A vending kiosk of up to 350 kg rolls on four swivel castors and then stands on four levelling feet. Under each end of its 1.52 mm sheet base we need a piece that takes two castors and two feet and spreads their load. The base belongs to a welded steel cabinet. Measured from the middle of the piece, the castors sit 45 mm to one side and the feet 50 mm to the other, both at 241 mm fore and aft. A castor has a plate 74 mm square and 3 mm thick, with 6.6 mm holes on a 58 mm square. The feet have M12 stems that pass up through the base, and discs 50 mm across. At one end of the base an M4 press nut, 7.9 mm across, and its screw reach 3.8 mm below the sheet, 50 mm from the middle of the piece on the castors' side and 15 mm forward. On an uneven floor two castors on a diagonal may carry nearly everything, about 1,700 N each. The floor may be wet. We build 600 a year.

The sheet base can't hold threads or a castor's point load, so this is a thick plate: S235, 7.94 mm, laser cut and tapped, then welded under the base and powder coated with the cabinet against the wet.

At 180 × 560 mm with 10 mm corners, it covers the castor plates with 2 mm to spare at the ends and 8 mm at the side. The castor holes are tapped M6. A 10 mm screw through the 3 mm castor plate has 7 mm of thread and stops 0.9 mm short of the base. The foot holes are tapped M12, which gives about 4.5 turns, so each foot also gets a lock nut.

No castor or foot is mounted in the middle, but at one end of the base the press nut and its screw hang there, and a full plate would foul them. A 130 × 320 mm window with 20 mm corners clears the nut by 11 mm, takes out about 2.6 kg and leaves 25 mm strips at the sides. The edges of the outline and the window are broken 0.3 mm.

CAD program (build123d, mm):

```python
"""Bearer."""

import collections
from build123d import *

def grid(us, vs):
    return [(u, v) for u in us for v in vs]


def square(pitch):
    return grid((-pitch / 2, pitch / 2), (-pitch / 2, pitch / 2))


def moved(points, *by):
    """The pattern repeated about each of the given centres."""
    return [(u + a, v + b) for a, b in by for u, v in points]


BEARER_T = 7.94
EDGE_BREAK = 0.3  # on the cabinet's skin, doors and bearers; they are too long for the tumbler, so the blanks are brushed by hand
BEARER_SIZE = (180, 560)
CASTOR_Y = (88, 570)
CASTOR_OFF = 45
CASTOR_HOLES = square(58)
FOOT_OFF = 50
BEARER_Y = sum(CASTOR_Y) / 2


def level(z):
    return Plane.XY.offset(z)


def discs(plane, points, d):
    with BuildSketch(plane) as sketch:
        with Locations(*points):
            Circle(d / 2)
    return sketch.sketch


def patch(plane, u0, u1, v0, v1, r=0):
    with BuildSketch(plane) as sketch:
        with Locations(((u0 + u1) / 2, (v0 + v1) / 2)):
            RectangleRounded(u1 - u0, v1 - v0, r) if r else Rectangle(u1 - u0, v1 - v0)
    return sketch.sketch


def about(centre, w, h):
    return centre[0] - w / 2, centre[0] + w / 2, centre[1] - h / 2, centre[1] + h / 2


def holes(plane, points, d, depth):
    """Holes that enter at the plane and run against its normal; a negative depth runs with it."""
    extrude(discs(plane, points, d), -depth, mode=Mode.SUBTRACT)


def block(x0, x1, y0, y1, z0, z1, r=0, mode=Mode.ADD):
    extrude(patch(level(z0), x0, x1, y0, y1, r), z1 - z0, mode=mode)


def window(plane, u0, u1, v0, v1, r, depth):
    extrude(patch(plane, u0, u1, v0, v1, r), -depth, mode=Mode.SUBTRACT)


def break_edges(body, t, only=lambda edge: True):
    """Along every cut of a sheet, on both its faces; the holes of studs and screws, M4 to M12, stay square."""
    normals = collections.defaultdict(list)
    for face in body.faces():
        for edge in face.edges():
            normals[edge].append(face.normal_at(edge @ 0.5))
    cut = [edge for edge, sides in normals.items() if sides[0].dot(sides[-1]) < 0.5 and abs(edge.length - t) > 0.01]
    chamfer([edge for edge in cut if only(edge) and not (edge.is_closed and 4 <= round(2 * edge.radius, 1) <= 12)], EDGE_BREAK)


broken = True

with BuildPart() as part:
    block(*about((0, 0), *BEARER_SIZE), 0, BEARER_T, 10)
    rows = [y - BEARER_Y for y in CASTOR_Y]
    holes(level(BEARER_T), moved(CASTOR_HOLES, *grid([-CASTOR_OFF], rows)), 6, BEARER_T)
    holes(level(BEARER_T), grid([FOOT_OFF], rows), 12, BEARER_T)
    window(level(BEARER_T), -65, 65, -160, 160, 20, BEARER_T)
    if broken:
        break_edges(part, BEARER_T)

result = part.part
```
